One shaft turns both poles of a transfer switch through 44 degrees. Positions run along its axis from the middle between the poles. A lever's steel cheek, permanently fixed, has its outer face at -54.2 mm. A moulded cam sits between -51.2 and -37.3 mm, and moulded contact carriers fill -35.3 to 35.3 mm. The carriers sleeve the shaft and turn in 16 mm bearings, so they need a few millimetres of wall round it. All mouldings slide on from the right and must keep their angle to the lever. Something at 35.3 mm must stop them from sliding off. The worst load is 14 N m from a hand on the lever while the contacts are stuck. Build rate: 3,000 switches a year.

Bright hexagon bar, 8 mm across flats, drives the mouldings by its shape along its whole length, without keys or cross holes. It measures 9.2 mm over its corners, which leaves more than 3 mm of moulding inside a 16 mm bearing. The mouldings need 0.1 mm of play across the flats to slide on, and could then turn 1.3 degrees either way. They are therefore bedded on the bar in epoxy, in a jig that lines them up with the lever.

In torsion the hexagon bears only 14,000 / (0.188 x 8³) = 145 MPa, at the middle of its flats. I choose 42CrMo4, which keeps ample strength after the lever is brazed on.

The bar is sawn, then faced and chamfered at both ends so that the mouldings start easily. It runs from -54.2 to 39.3 mm. A groove for a standard E-clip, 6 mm in diameter and 0.75 mm wide, begins at 35.3 mm. It is the only notch, and it lies beyond the last carrier, where the shaft passes no torque.

The part in FreeCAD (millimetres):

```python
"""Contact shaft. Brazed into the lever; its only groove lies beyond the carriers, where there is no torque."""

import math

import FreeCAD as App
import Part
from FreeCAD import Vector

CASE_X = 35
SHAFT_AF = 8
SHAFT_FACE_D = 7.4
CLIP_GROOVE_D = 6
CLIP_GROOVE_W = 0.75
HUB_END = CASE_X + 0.3
SHAFT_END = HUB_END + 4
INNER_CHEEK_X = -54.2

X = Vector(1, 0, 0)


def hexagon(across_flats, x):
    """A hexagonal face across the x axis, with corners on the y axis."""
    radius = across_flats / 2 / math.cos(math.radians(30))
    corners = [Vector(x, radius * math.cos(math.radians(a)), radius * math.sin(math.radians(a)))
               for a in range(0, 360, 60)]
    return Part.Face(Part.makePolygon(corners + corners[:1]))


r = SHAFT_FACE_D / 2
length = SHAFT_END - INNER_CHEEK_X
shaft = hexagon(SHAFT_AF, INNER_CHEEK_X).extrude(X * length)

# 45 degree chamfers on the corners at both ends
shaft = shaft.common(Part.makeCone(r, r + length, length, Vector(INNER_CHEEK_X, 0, 0), X))
shaft = shaft.common(Part.makeCone(r, r + length, length, Vector(SHAFT_END, 0, 0), -X))

# Clip groove
groove_start = Vector(HUB_END, 0, 0)
groove = Part.makeCylinder(SHAFT_AF, CLIP_GROOVE_W, groove_start, X)
groove = groove.cut(Part.makeCylinder(CLIP_GROOVE_D / 2, CLIP_GROOVE_W, groove_start, X))
shaft = shaft.cut(groove)

result = shaft
Part.show(result)
```
